Inside a field robot, up to nine cables of 3 to 8 mm run past each battery and need something to be tied to, so that the battery lifts out freely and the swinging mast never touches them. Two square tubes, 30 wide, cross the hull with their middles 366 apart and their tops level; each has an M4 thread 129 mm from the machine's middle plane. Above the tubes the battery needs everything beyond 148 mm from that plane, the mast swings out to 116 mm, and the cables run at up to 100 mm over the tubes. Twenty a year, one for each side.

Only 32 mm are free between mast and battery, so the cables are stacked in height and not side by side. The rail is an L of 2 mm S235, laser-cut, folded once and zinc plated.

Its foot is 20 wide and lies across both tubes, from 123 to 143 mm out, which keeps 7 mm from the mast and 5 from the battery. Two 4.5 mm holes take the M4 screws. The upright stands on the battery's side and the cables lie on its inner face, so it shields them when a battery is lifted past, except at the machine's front. There the battery, 239 long and with its middle 25 mm ahead of the rail's, reaches 24.5 mm beyond the upright's full height and 4.5 mm beyond its slope. The upright is only 20 high there and every cable runs above it, so all of them need a sleeve.

The upright is 105 high over its middle 240 mm and slopes down to 20 towards the tubes. Twelve slots of 10 × 5 mm, in three columns and four rows 22 apart, take cable ties, so each cable can keep its own height.

The model, in CadQuery:

```python
"""Harness rail. Lies across both cross tubes at z = 0. x = 0 is the upright's face toward the battery, 143 mm from the machine's middle plane, which lies toward -x; y = 0 is midway between the tubes. The cables are tied to its upright, between the mast's swing and the way out of the battery."""

import cadquery as cq

SIDES = (1, -1)  # toward the tube at +y, toward the one at -y
CLEAR = {3: 3.4, 4: 4.5, 5: 5.5, 6: 6.6, 8: 9, 10: 11, 12: 13}
TUBE = 30
HARNESS_XS, HARNESS_T, HARNESS_HS, HARNESS_L = (123, 143), 2, (20, 105), 240  # the rails that carry the cables past the batteries
RING_YS = (10, 330)
RING_T = 20
TRUNNION_T = 6
TRUNNION_COLLAR = 7
TRUNNION_GAP = TRUNNION_T + TRUNNION_COLLAR
FRAME_YS = (RING_YS[0] - TRUNNION_GAP - RING_T / 2, RING_YS[1] + TRUNNION_GAP + RING_T / 2)

HARNESS_SCREW_X = HARNESS_XS[0] + 6

width, (low, high), half = HARNESS_XS[1] - HARNESS_XS[0], HARNESS_HS, (FRAME_YS[1] - FRAME_YS[0]) / 2
end = half + TUBE / 2
side = [(end, 0), (end, low), (HARNESS_L / 2 + 20, low), (HARNESS_L / 2, high)]
upright = side + [(-y, z) for y, z in reversed(side)]

flange = cq.Workplane("XY").center(-width / 2, 0).rect(width, 2 * end).extrude(HARNESS_T)
part = cq.Workplane("YZ").polyline(upright).close().extrude(-HARNESS_T).union(flange)

# the bend, with an inside radius of HARNESS_T
part = part.edges(cq.selectors.NearestToPointSelector((0, 0, 0))).fillet(2 * HARNESS_T)
part = part.edges(cq.selectors.NearestToPointSelector((-HARNESS_T, 0, HARNESS_T))).fillet(HARNESS_T)

part = (
    part.copyWorkplane(cq.Workplane("XY", origin=(0, 0, HARNESS_T)))
    .pushPoints([(HARNESS_SCREW_X - HARNESS_XS[1], s * half) for s in SIDES])
    .hole(CLEAR[4], HARNESS_T)
)
part = (
    part.copyWorkplane(cq.Workplane("YZ", origin=(0, 0, (low + high) / 2)))
    .rarray(100, 22, 3, 4)
    .slot2D(10, 5)
    .cutBlind(-HARNESS_T)
)

result = part
```
